Operators of our test cell pick up a cordless barcode reader for every part, and need to drop it back without looking. Datum is the middle of the underside of its head, x to the right, y to the rear.

The head is 100 mm long in x, 64 wide and 56 high. The grip hangs below it: near the head it fills x = −3 to 32 and is 30 wide, and lower down it widens to x = 46. The reader weighs 170 g and comes in from the front.

On the right, a vertical plate 10 mm thick has its face at x = 99, with two 5.5 mm holes at y = ±22, 5 mm above the datum. Screws come through it from the far side. A hand may press on the free end with 50 N. Twenty a year.

The reader's shape asks for a tray with a slot, and twenty a year don't pay for a mould. I print it in PA12 powder and paint it.

The tray's pocket is 106 by 68 mm, 6 and 4 more than the head, with a 28 mm rim that the reader is lifted over. A slot from x = −6 to 38, open at the front, lets the grip in. The wider end of the grip passes below the floor, which is 17 mm thick.

Two M5 threaded inserts take the screws from the plate. 50 N on the lip at the free end, 171 mm out, tilts the holder about its lower edge, 22 mm below them: 50 × 171 / 22 = 390 N, or 195 N each. A 16 mm thick block holds them.

Between that block and the pocket, a cavity from below saves material and leaves a 4 mm roof.

CAD program (CadQuery, mm):

```python
"""Scanner holder."""

import cadquery as cq

WIDTH = 1200
HALF = WIDTH / 2
PROFILE = 40
SCANNER_AT, SCANNER_PLATE_T, HOLDER_Z, HOLDER_HALF = (451, 70, 1082), 10, (-17, 28), 39
HOLDER_END = HALF - PROFILE - SCANNER_PLATE_T - SCANNER_AT[0]
HOLDER_SCREWS = [(-22, 5), (22, 5)]

low, high = HOLDER_Z

holder = (
    cq.Workplane("XZ")
    .polyline([(-62, low), (HOLDER_END, low), (HOLDER_END, high), (-72, high), (-72, high - 12), (-62, high - 16)])
    .close()
    .extrude(HOLDER_HALF, both=True)
)
holder = holder.edges("|Y and <X").fillet(3)
holder = holder.faces("<Z").edges("<X").fillet(14)

pocket = cq.Workplane("XY").rect(106, 2 * HOLDER_HALF - 10).extrude(high).edges("|Z").fillet(12)

# slot for the grip
slot = (
    cq.Workplane("XY", origin=(0, 0, low))
    .polyline([(-6, -HOLDER_HALF), (38, -HOLDER_HALF), (38, 20), (-6, 20)])
    .close()
    .extrude(high - low)
    .edges("|Z and >Y")
    .fillet(14)
)

end_pocket = (
    cq.Workplane("XY", origin=(HOLDER_END - 27, 0, low))
    .rect(22, 2 * HOLDER_HALF - 10)
    .extrude(high - low - 4)
    .edges("|Z")
    .fillet(4)
)

screws = (
    cq.Workplane("YZ", origin=(HOLDER_END, 0, 0))
    .pushPoints(HOLDER_SCREWS)
    .circle(6 / 2)
    .extrude(-12)
)

result = holder.cut(pocket).cut(slot).cut(end_pocket).cut(screws)
```
